- Covers the motor at the tail of a manipulator's swinging beam, against knocks, dust and fingers.
- Datum: the beam's rear end face and its underside, on the centre line.
- Motor mount: 96.5 mm wide, from 0 to 66 mm behind the datum face, its top 90.2 mm up. M4 threads in both its sides, 12 mm behind the datum face and 74 mm up.
- Motor: 80 mm square, centred 49 mm up, from 66 to 190 mm behind the datum face. Its two plugs point down and must stay reachable.
- The tail sweeps past people and machines: no more than 200 mm behind the datum face, and no wider than the 100 mm beam.
- The motor gives off heat.
- Painted surroundings, oil mist.
- 150 a year.

A cover that drops on from above needs only a top, two sides and a rear. I leave the front open, where the motor mount closes it, and the underside open too, for the plugs. Warm air rises, so it stays under the closed top, and the motor's heat must leave through the sheet and the mount. Whether that is enough at full duty is still to be measured; if the motor gets too hot, a row of 4 mm slots must go high into both sides.

It is laser-cut and folded from one piece of 1.52 mm steel: 100 mm wide, 193 mm long and 88 mm high. That keeps the beam's width and leaves about 1.5 mm above and behind the motor, so the tail stays short. Beside the motor there are 8 mm.

The mount is the frame. The sides fit over it with 0.25 mm of play each, the top rests just above it, and one M4 screw a side holds the hood down. Pressed down at the tail, the hood bears on the mount's rear edge, 54 mm behind those two screws. Knocked up from below, it has only the 12 mm ahead of them. The gap over the mount is 0.25 mm, and the screws' 4.5 mm holes let the hood lift by another 0.25 mm, so if the screws slip, the tail can rise by about 8 mm (0.25 + 0.5 x 181 / 12) before the top's front edge meets the mount.

The rear flange is wide enough to close the corners below the bends; where the bends meet at the top, a notch of about 3 mm stays open in each corner. Tumbling breaks the cut edges before the powder coat, since hands will meet them.

The model, in CadQuery:

```python
"""Motor hood. The origin is the middle of the upper rear edge."""

import cadquery as cq

COVER_T = 1.52
FIT = 0.1  # gap of pieces that are set into each other
CLEAR = {3: 3.4, 4: 4.5, 5: 5.5, 6: 6.6, 8: 9, 10: 11, 12: 13.5, 14: 15.5, 16: 17.5}
BEAM_W = 100
BEAM_REAR = -490
HOOD_REAR, HOOD_Z, HOOD_TOP, HOOD_SCREW = -683, 4, 92, (-502, 74)

bend, length, height = 2 * COVER_T, BEAM_REAR - HOOD_REAR, HOOD_TOP - HOOD_Z
side = BEAM_W / 2
x = side - bend

# top and rear, with the bend between them
hood = (
    cq.Workplane("YZ")
    .moveTo(0, -height)
    .lineTo(0, -bend)
    .tangentArcPoint((bend, 0), relative=False)
    .lineTo(length, 0)
    .lineTo(length, -COVER_T)
    .lineTo(bend, -COVER_T)
    .tangentArcPoint((COVER_T, -bend), relative=False)
    .lineTo(COVER_T, -height)
    .close()
    .extrude(x, both=True)
)

# top and sides, with their bends
sides = (
    cq.Workplane("XZ", origin=(0, bend, 0))
    .moveTo(-side, -height)
    .lineTo(-side, -bend)
    .tangentArcPoint((-x, 0), relative=False)
    .lineTo(x, 0)
    .tangentArcPoint((side, -bend), relative=False)
    .lineTo(side, -height)
    .lineTo(side - COVER_T, -height)
    .lineTo(side - COVER_T, -bend)
    .tangentArcPoint((x, -COVER_T), relative=False)
    .lineTo(-x, -COVER_T)
    .tangentArcPoint((-side + COVER_T, -bend), relative=False)
    .lineTo(-side + COVER_T, -height)
    .close()
    .extrude(-(length - bend))
)

# the rear leg is wider than its bend, and the side legs reach almost up to it
rear_leg = cq.Workplane("XY", origin=(0, 0, -height)).box(
    BEAM_W, COVER_T, height - bend, centered=(True, False, False)
)
side_legs = (
    cq.Workplane("XY", origin=(0, COVER_T + 2 * FIT, -height))
    .pushPoints([(-side + COVER_T / 2, 0), (side - COVER_T / 2, 0)])
    .box(COVER_T, bend - COVER_T - 2 * FIT, height - bend, centered=(True, False, False))
)

# screw holes through both sides
screws = (
    cq.Workplane("YZ")
    .center(HOOD_SCREW[0] - HOOD_REAR, HOOD_SCREW[1] - HOOD_TOP)
    .circle(CLEAR[4] / 2)
    .extrude(BEAM_W, both=True)
)

result = hood.union(sides).union(rear_leg).union(side_legs).cut(screws)
```
